Front lamp of a mobile robot: white LEDs must show as three even, upright bars. Datum: the inner face of the cover.
- The cover is 3 mm thick and has three openings, 23 x 57 mm with R3.5 corners, 34 mm apart. The bars should finish flush with its outside.
- Behind sits a circuit board, 104 x 56 mm, with LEDs behind each bar. It is fixed by M3 screws 47.5 mm either side of the middle. The LEDs need 5 mm of height.
- Keep within 115 x 80 mm and 15 mm behind the cover.
- Indoor use, wiped clean. Two per robot, so 240 a year.

Opal acrylic scatters the LEDs' light, so one block can be both lens and board carrier. At 240 a year it is milled from plate; a mould would take long to repay, and thick acrylic tends to sink as it cools.

Three bars of 22 x 56 mm stand 3 mm proud. They fill the cover's thickness and leave 0.5 mm all round. The base, 106 x 72 x 11 mm, is bonded behind the cover on roughly 3,700 mm².

A pocket of 90 x 54 mm, 5 mm deep, clears the LEDs and leaves 9 mm of opal in front of them to blend the points into a bar. Its R6 corners suit a stout cutter. The M3 threads are 7.5 mm deep, with 4 mm of acrylic on each side, and stop short of the front.

The pocket's size is set by the need for even bars. Together they span 90 x 56 mm, so with a pocket of 84 x 44 mm the top and bottom 6 mm of each bar, and the outer 3 mm of the outer two, would have no LEDs behind them and look dim. At 54 mm high, it stops 1 mm short of each bar's ends, and the board still covers it. The board's designer is asked to spread the LEDs over the whole 90 x 54 mm, clear of the acrylic beside the screws.

At full width the pocket would leave only 1 mm of acrylic beside each thread, so level with the screws it narrows to 84 mm to keep the 4 mm, and is back at full width 8 mm above and below them. There up to 3 mm of the outer two bars, at their outer edges, still has no LEDs behind it; light a first lens to see whether that spot, or the bars' ends, show.

CAD program (build123d, mm):

```python
"""Lamp lens. Three opal bars that show through the cover, on a base with room for the LEDs."""

from build123d import *

PITCH = {3: 0.5, 4: 0.7, 5: 0.8, 6: 1, 8: 1.25, 10: 1.5, 12: 1.75}
CORE = {3: 2.5, 4: 3.3, 5: 4.2, 6: 5, 8: 6.8, 10: 8.5, 12: 10.2}
WALL = 3
LAMP_BAR, LAMP_BAR_R, LAMP_BARS, LAMP_PITCH = (22, 56), 3, 3, 34
LENS, LENS_R, LENS_POCKET, LENS_POCKET_R, LENS_TAP = (106, 72, 11), 4, (90, 54, 5), 6, 7.5  # behind the cover
LENS_NECK = (84, 4)  # between the screws, to keep 4 of acrylic by their threads: the pocket's width, and the gap between its two wide bays
LAMP_SCREW_X = 47.5
HIGH = (Align.CENTER, Align.CENTER, Align.MAX)
SIDES = (-1, 1)
CUT = Mode.SUBTRACT


def drill_depth(size, depth):
    return depth + 2.5 * PITCH[size]


def tapped(size, depth):
    """Cuts a blind tapped hole, with its drill point, down from each current location."""
    Cylinder(size / 2, depth, align=HIGH, mode=CUT)
    Cylinder(CORE[size] / 2, drill_depth(size, depth), align=HIGH, mode=CUT)
    with Locations((0, 0, -drill_depth(size, depth))):
        Cone(0, CORE[size] / 2, 0.3 * CORE[size], align=HIGH, mode=CUT)


LAMP_BAR_X = [(k - (LAMP_BARS - 1) / 2) * LAMP_PITCH for k in range(LAMP_BARS)]

with BuildPart() as lens:
    with BuildSketch():
        RectangleRounded(LENS[0], LENS[1], LENS_R)
    extrude(amount=-LENS[2])
    with BuildSketch():
        with Locations(*[(x, 0) for x in LAMP_BAR_X]):
            RectangleRounded(*LAMP_BAR, LAMP_BAR_R)
    extrude(amount=WALL)
    with BuildSketch(Plane.XY.offset(-LENS[2])):
        bay = (LENS_POCKET[1] - LENS_NECK[1]) / 2
        with Locations(*[(0, s * (LENS_NECK[1] + bay) / 2) for s in SIDES]):
            RectangleRounded(LENS_POCKET[0], bay, LENS_POCKET_R)
        Rectangle(LENS_NECK[0], LENS_POCKET[1] / 2)  # joins the bays
    extrude(amount=LENS_POCKET[2], mode=CUT)
    with Locations(*[Location((s * LAMP_SCREW_X, 0, -LENS[2]), (180, 0, 0)) for s in SIDES]):
        tapped(3, LENS_TAP)

result = lens.part
```
